We need a tyre, size 200 x 50, for a small self-balancing vehicle. Owners will never pump or repair it.

It goes on an aluminium drum, measured from the wheel's middle plane. The drum's radius is 62 mm at +20.5, on the outboard side, and falls to 61.4 mm at -24. Six round ribs run along it, evenly spaced, with their centres at 61.5 mm radius. They are 8.6 mm across and stand 3.8 mm proud at +20.5; at -24 they are 7.8 mm across and stand 4.0 mm proud. A rim of 70 mm radius closes the outboard end from 20.5 to 23.5. A cover of the same radius is screwed on at -24 afterwards, so the tyre goes on from that side.

Each tyre carries 640 N standing and twice that on kerbs. It turns at up to 390 rpm and passes 17 N m both ways. The fender leaves a radius of 103 mm over the middle of the tread, falling to 94 mm at 23 mm inboard of it. Wet pavement, grit and summer heat are normal. 100,000 a year.

No pumping and no repair means solid rubber. Natural rubber is compression moulded, with the mould parted in the tread's middle groove.

The section is nearly 39 mm deep and 50 mm wide, too thick to cure evenly. So 30 blind holes, 11 mm across and about 30 mm deep, are cored from the inboard side at 79 mm radius. They leave about 15 mm of rubber outside them under the middle of the tread, and the visible outboard side stays closed.

The bore is 0.6 mm smaller in radius than the drum, so the tyre is stretched on by about 1%. Grooves in it fit over the six ribs and carry the torque: 17 N m at 64 mm is 266 N, or 44 N a rib. Rim and cover hold it sideways.

Short and long grooves alternate on both shoulders, joined by a wavy groove on each side. The wavy groove's floor runs out into the shoulder, so the tread leaves the mould.

The part in CadQuery (millimetres):

```python
"""Tyre."""

import math
import cadquery as cq

TYRE_R, TYRE_W = 100, 50
DRAFT = 1
STOCK = 0.4
RIM_R = 70
RIM_Z0 = 20.5
DRUM_R, DRUM_Z = 62, -24
COVER_SCREWS = 6
COVER_SCREW_R = 61.5
DRUM_RIB_R = 4.3
TYRE_SIDE = [(RIM_R + 0.3, 23), (74, 24), (74.5, TYRE_W / 2), (76, TYRE_W / 2), (76.5, 24.4), (81, 24.6), (86, 24)]  # radius, half width
TYRE_BEAD = [(83.4, 24.3), (83.8, 24.9), (85, 24.8), (85.4, 24.1)]
TYRE_SHOULDER, TREADS, TREAD_DEPTH = (95, 17), 40, 2.2
WAVE, WAVE_W = [(98.7, 5), (97.5, 10)], 6  # floor radius and inner edge at the two turns of the wavy groove
TYRE_STRETCH = 0.6
TYRE_CORES, TYRE_CORE_R, TYRE_CORE_D, TYRE_CORE_Z = 30, 79, 11, 6  # the solid tyre is cored from inboard so that it cures


def tan(angle):
    return math.tan(math.radians(angle))


def post(radius, z0, z1, draft=DRAFT):
    """A round boss or core pin that has the radius at z0 and narrows toward z1."""
    height = abs(z1 - z0)
    return cq.Solid.makeCone(radius, radius - height * tan(draft), height, cq.Vector(0, 0, z0), cq.Vector(0, 0, z1 - z0))


def ring(shape, radius, count):
    return cq.Workplane("XY").polarArray(radius, 0, 360, count).eachpoint(lambda loc: shape.moved(loc))


def drum_ribs():
    """They take the cover's screws and key the tyre."""
    return ring(post(DRUM_RIB_R, RIM_Z0, DRUM_Z - STOCK, 0.5), COVER_SCREW_R, COVER_SCREWS)


def tyre_cores():
    return ring(post(TYRE_CORE_D / 2, -TYRE_W / 2, TYRE_CORE_Z), TYRE_CORE_R, TYRE_CORES)


def make_tyre():
    flank = [(RIM_R + 0.3, RIM_Z0), *TYRE_SIDE[:-1], *TYRE_BEAD, TYRE_SIDE[-1]]
    inboard = [(DRUM_R - 0.6 - TYRE_STRETCH, DRUM_Z), (RIM_R + 0.3, DRUM_Z), *[(r, -z) for r, z in TYRE_SIDE[4:]]]
    edge, half = TYRE_SIDE[-1]
    tyre = (
        cq.Workplane("XZ")
        .polyline([*reversed(inboard), (DRUM_R - TYRE_STRETCH, RIM_Z0), *flank])
        .spline([TYRE_SHOULDER, (TYRE_R, 0), (TYRE_SHOULDER[0], -TYRE_SHOULDER[1]), (edge, -half)], includeCurrent=True)
        .close()
        .revolve(360, (0, 0, 0), (0, 1, 0))
    )
    centre_groove = (
        cq.Workplane("XZ")
        .polyline([(TYRE_R - 1.1, -0.9), (TYRE_R + 1, -1.4), (TYRE_R + 1, 1.4), (TYRE_R - 1.1, 0.9)])
        .close()
        .revolve(360, (0, 0, 0), (0, 1, 0))
    )
    tyre = tyre.cut(centre_groove).cut(drum_ribs()).cut(tyre_cores())

    # Shoulder grooves, long and short in turn
    for side in (1, -1):
        for k, start in enumerate((4, 10)):
            floor = [(TYRE_R - TREAD_DEPTH - 1.5 * k, start), (TYRE_SHOULDER[0] - TREAD_DEPTH, TYRE_SHOULDER[1] - 0.5), (88, 21.5), (87.5, 27), (103, 27), (103, start)]
            groove = (
                cq.Workplane("XZ")
                .polyline([(r, side * z) for r, z in floor])
                .close()
                .extrude(1.5, both=True)
                .rotate((0, 0, 0), (0, 0, 1), 360 / TREADS * (k + (side < 0) / 2))
            )
            tyre = tyre.cut(ring(groove.val(), 0, TREADS // 2))

    # A wavy groove on each side joins their inner ends; its floor runs out into the shoulder, so that it leaves the mould
    for side in (1, -1):
        sections = []
        for k, (r, z) in enumerate([*WAVE, WAVE[0]]):
            points = [cq.Vector(r + out, 0, side * (z + across)) for out, across in ((0, 0), (-0.1, WAVE_W), (5, WAVE_W), (5, -1))]
            section = cq.Wire.makePolygon(points, close=True)
            sections.append(section.rotate(cq.Vector(0, 0, 0), cq.Vector(0, 0, 1), 360 / TREADS * (k + (side < 0) / 2)))
        tyre = tyre.cut(ring(cq.Solid.makeLoft(sections, True), 0, TREADS // 2))
    return tyre


result = make_tyre()
```
